- Carries the motion of a cam to a small sliding rack that turns a mechanical bird.
- Datum: the lever's pivot, with z from its underside. It turns on a brass pipe with a seat of 3.425 mm.
- Cam side: a steel follower pin with a seat of 2.025 mm at (7.5, -13.56).
- Rack side: a domed head, 2.8 mm across, pushes toward +y with up to 0.7 N. In the middle position its tip touches at y = 0, x -16.3, z 6.9.
- When the bird folds, the rack swings with it. The point of contact then moves to x -21.5 and dips to z 5.6 on the way. This must not push the rack.
- The lever swings 6.6° each way, and stands in its middle position while the bird folds.
- A plate lies 0.35 mm below.
- Build rate: 200 a year.

The difficult demand is that the rack's head slides 5 mm along the lever while the bird folds, yet may not be pushed. So the rack meets a flat blade, not a point. In the middle position the blade's face lies on y = 0, square to the rack, and the head slides across it without moving endways.

The blade runs from x -23 to -15 and up to z 7.65, which covers the contact at both ends and the dip between them.

I bend it up from the lever's own 1 mm sheet, with an inside radius of 0.8 mm. A separate blade would have to be soldered on square. The arm reaches the blade's foot 3.5 mm to one side of the face, which leaves room for the bend.

The other arm ends in a boss of 3.8 mm round the pin's 2.0 mm hole; pin and pipe are pressed in. With 0.7 N to carry, brass is enough. It is cut by laser, bent, and reamed.

CAD program (FreeCAD, mm):

```python
"""Turn lever. Drawn as it stands when the bird folds: the blade is then square to the rack."""

import math
import FreeCAD as App
import Part
from FreeCAD import Vector


def polar(radius, angle, centre=(0, 0)):
    return centre[0] + radius * math.cos(math.radians(angle)), centre[1] + radius * math.sin(math.radians(angle))


def bearing(start, end):
    return math.degrees(math.atan2(end[1] - start[1], end[0] - start[0]))


def meet(a, from_a, b, from_b, side):
    """The point at these distances from a and b, left (1) or right (-1) of the line from a to b."""
    span = math.dist(a, b)
    return polar(from_a, bearing(a, b) + side * math.degrees(math.acos((span**2 + from_a**2 - from_b**2) / (2 * span * from_a))), a)


def seen_from(origin, point):
    return point[0] - origin[0], point[1] - origin[1]


SHAKE = 0.05
WALL_Z = 15
BASE_PLATE_T, DECK_T, PILLAR_H = 1.6, 1.6, 13.6
FLOOR = WALL_Z + BASE_PLATE_T
DECK_Z = FLOOR + PILLAR_H
DECK = DECK_Z + DECK_T
BARREL_AT = (5, -5)
FOLLOWER_SEAT = 2
FOLLOWER_BOSS = 1.9
LEVER_T = 1
PIPE_SEAT = 3.4
SEAT_L = 1.3
HUB_R = 2.7
LEVER_Z = DECK + SHAKE + SEAT_L - LEVER_T
TURN_AT, TURN_ARM, TURN_PIN_R, BLADE_X, BLADE_Z, BLADE_BEND = (6, 11.5), 15.5, 9, (-17, -9), 39.8, 0.8
TURN_PIN_AT = meet(TURN_AT, TURN_ARM, BARREL_AT, TURN_PIN_R, 1)


def dots(d, *places):
    return [Part.makeCylinder(d / 2, LEVER_T + 2, Vector(x, y, -1)) for x, y in places or [(0, 0)]]


def web(*nodes):
    """An arm through round nodes (point, radius), its edges tangent to each."""
    links = []
    for (a, ra), (b, rb) in zip(nodes, nodes[1:]):
        line, side = bearing(a, b), math.degrees(math.acos((ra - rb) / math.dist(a, b)))
        corners = [polar(ra, line - side, a), polar(rb, line - side, b), polar(rb, line + side, b), polar(ra, line + side, a)]
        p = [Vector(x, y, 0) for x, y in corners]
        outline = Part.Wire([
            Part.LineSegment(p[0], p[1]).toShape(),
            Part.Arc(p[1], Vector(*polar(rb, line, b), 0), p[2]).toShape(),
            Part.LineSegment(p[2], p[3]).toShape(),
            Part.Arc(p[3], Vector(*polar(-ra, line, a), 0), p[0]).toShape(),
        ])
        links.append(Part.Face(outline).extrude(Vector(0, 0, LEVER_T)))
    return links


def angle_section(thickness, radius, foot, high, x):
    """A flat foot along +y that is bent up into a leg; the leg's outer face is y = 0."""
    outer = radius + thickness

    def at(y, z):
        return Vector(x, y, z)

    def middle(r):
        return at(outer - r * math.sqrt(0.5), outer - r * math.sqrt(0.5))

    return Part.Face(Part.Wire([
        Part.LineSegment(at(foot, 0), at(outer, 0)).toShape(),
        Part.Arc(at(outer, 0), middle(outer), at(0, outer)).toShape(),
        Part.LineSegment(at(0, outer), at(0, high)).toShape(),
        Part.LineSegment(at(0, high), at(thickness, high)).toShape(),
        Part.LineSegment(at(thickness, high), at(thickness, outer)).toShape(),
        Part.Arc(at(thickness, outer), middle(radius), at(outer, thickness)).toShape(),
        Part.LineSegment(at(outer, thickness), at(foot, thickness)).toShape(),
        Part.LineSegment(at(foot, thickness), at(foot, 0)).toShape(),
    ]))


BLADE_FOOT = 4.6


def turn_lever_flat():
    """All of the turn lever but its blade."""
    left, right = (x - TURN_AT[0] for x in BLADE_X)
    pin = seen_from(TURN_AT, TURN_PIN_AT)
    links = web(((0, 0), HUB_R), (pin, FOLLOWER_BOSS))
    links += web(((0, 0), 2), ((-5, BLADE_FOOT - 1.1), 1.1), ((right - 1, BLADE_FOOT - 1.1), 1.1))
    flat = links[0].multiFuse(links[1:]).removeSplitter()
    for hole in dots(PIPE_SEAT) + dots(FOLLOWER_SEAT, pin):
        flat = flat.cut(hole)
    return flat


flat = turn_lever_flat()
blade = angle_section(LEVER_T, BLADE_BEND, BLADE_FOOT, BLADE_Z - LEVER_Z, BLADE_X[0] - TURN_AT[0])
lever = flat.fuse(blade.extrude(Vector(BLADE_X[1] - BLADE_X[0], 0, 0))).removeSplitter()

result = lever
Part.show(result)
```
